We need a hand-tightened lock for the folding arm of a spraying drone. When the arm is straight, two hinge halves close into one barrel. With x = 0 at the hinge's flange and x running outward, the barrel has:

- a trapezoid thread, 44 mm outside, 4 mm pitch, 30 degree flanks, up to x = 20;
- a cone of 7 degrees a side, from 41 mm diameter at x = 39.7 towards 39.2 mm at x = 47, its end chamfered;
- a plain round body of 37.2 mm from there to x = 66, then a 32 mm tube.

The lock must squeeze the halves together so that they carry 56 N m of bending without play. It must not work loose under rotor vibration, and must move 48 mm outward to free the arm. Users wear wet gloves. Grit and spray are normal. 18,000 a year.

A ring that surrounds both halves holds them in every direction, so I make a sleeve 59 mm long, from x = 4 to 63. Its thread pulls it inward and its 7 degree cone wedges the barrel shut, which takes out the play.

It is moulded in PA6-GF30, then bored and threaded on a lathe. That spares an unscrewing core and keeps the thread, its bore and the O-ring's groove true to each other. The cone stays as moulded. A relief behind the thread gives the tool room to run out.

Near the outer end, at x = 58, a groove of 39.6 mm diameter takes a 1.5 mm O-ring. Against the 37.2 mm body the ring has 1.2 mm of room, so it is squeezed by a fifth and brakes the sleeve. Twenty-eight ribs, 0.7 mm high on a 49.2 mm outside, give gloves a grip. A 30 degree ramp at the mouth helps the sleeve find the barrel.

The part in CadQuery (millimetres):

```python
"""Lock sleeve. z runs outward along the arm."""

import math
import cadquery as cq

DRAFT = 0.6
KNUCKLE_R = 18.6
SHELL_L, SHELL_R, SHELL_TIP_R, WEDGE = 47, 20.5, 19.6, 7
RAMP = 30
MOUTH_RAMP = 1.6
THREAD_D = 44
THREAD_BORE = 42
THREAD_PITCH = 4
THREAD_FLANK = 30
THREAD_PLAY, NUT_END, RELIEF_END, RELIEF_D = 0.2, 17, 23, 44.6
BRAKE_Z = 58
BRAKE_GROOVE_D = 39.6
BRAKE_GROOVE_W = 2
SLEEVE_START = 4
SLEEVE_END = 63
SLEEVE_D = 49.2
SLEEVE_RIBS = 28


def tan(angle):
    return math.tan(math.radians(angle))


def turned(profile):
    """A (radius, height) profile revolved about the z axis."""
    return cq.Workplane("XZ").polyline(profile).close().revolve(360, (0, 0, 0), (0, 1, 0))


def groove_width(depth):
    """Of the lock's thread, so far under its pitch line."""
    return (THREAD_PITCH + THREAD_PLAY) / 2 - 2 * depth * tan(THREAD_FLANK)


PITCH_R = (THREAD_D + THREAD_BORE) / 4
GROOVE_DEEP = (THREAD_D - THREAD_BORE) / 4 + THREAD_PLAY


def thread_groove(way, start, angle):
    """A stretch of the groove cut outward (1) or inward (-1); start is its angle along the helix from z = 0, or from half a pitch up when cut outward."""
    profile = [(PITCH_R + way * depth, way * s * groove_width(depth) / 2) for s in (-1, 1) for depth in (s * GROOVE_DEEP, -s * GROOVE_DEEP)]
    helix = cq.Wire.makeHelix(THREAD_PITCH, THREAD_PITCH * angle / 360, PITCH_R)
    return (
        cq.Workplane("XZ")
        .polyline(profile)
        .close()
        .sweep(helix, isFrenet=True)
        .rotate((0, 0, 0), (0, 0, 1), start)
        .translate((0, 0, THREAD_PITCH * (start / 360 + (way > 0) / 2)))
    )


def on_wedge(r):
    return r, SHELL_L - (r - SHELL_TIP_R) / tan(WEDGE)


SLEEVE_BORE = [(THREAD_BORE / 2 + MOUTH_RAMP, SLEEVE_START), (THREAD_BORE / 2, SLEEVE_START + MOUTH_RAMP / tan(RAMP)), (THREAD_BORE / 2, NUT_END),
               (RELIEF_D / 2, NUT_END + 2.3), (RELIEF_D / 2, RELIEF_END), (SHELL_R, RELIEF_END + 3)]

outside, bore, lip, shoulder = SLEEVE_D / 2, THREAD_BORE / 2, KNUCKLE_R + 0.2, 48
sleeve = turned([(bore - 0.05, SLEEVE_START), (outside, SLEEVE_START), (outside - 0.6, shoulder), (21.9, shoulder + 6), (21.7, SLEEVE_END - 1),
                 (20.8, SLEEVE_END), (lip, SLEEVE_END), (lip + 0.2, SHELL_L + 4), on_wedge(SHELL_TIP_R - 0.3), on_wedge(SHELL_R + 0.1)])

# The thread is turned, with a relief
brake_groove = (
    cq.Workplane("XY", origin=(0, 0, BRAKE_Z - BRAKE_GROOVE_W / 2))
    .circle(BRAKE_GROOVE_D / 2)
    .extrude(BRAKE_GROOVE_W)
)
sleeve = sleeve.cut(turned([(0, SLEEVE_START), *SLEEVE_BORE, (0, SLEEVE_BORE[-1][1])])).cut(brake_groove)
for k in range(5):
    sleeve = sleeve.cut(thread_groove(1, 360 * k - 90, 360))

rib = (
    cq.Workplane("XY", origin=(0, 0, SLEEVE_START))
    .moveTo(-1.2, -1.6)
    .rect(1.9, 3.2, centered=False)
    .extrude(shoulder - 3 - SLEEVE_START, taper=DRAFT)
    .val()
)
ribs = cq.Workplane("XY").polarArray(outside, 0, 360, SLEEVE_RIBS).eachpoint(lambda loc: rib.moved(loc))

result = sleeve.union(ribs)
```
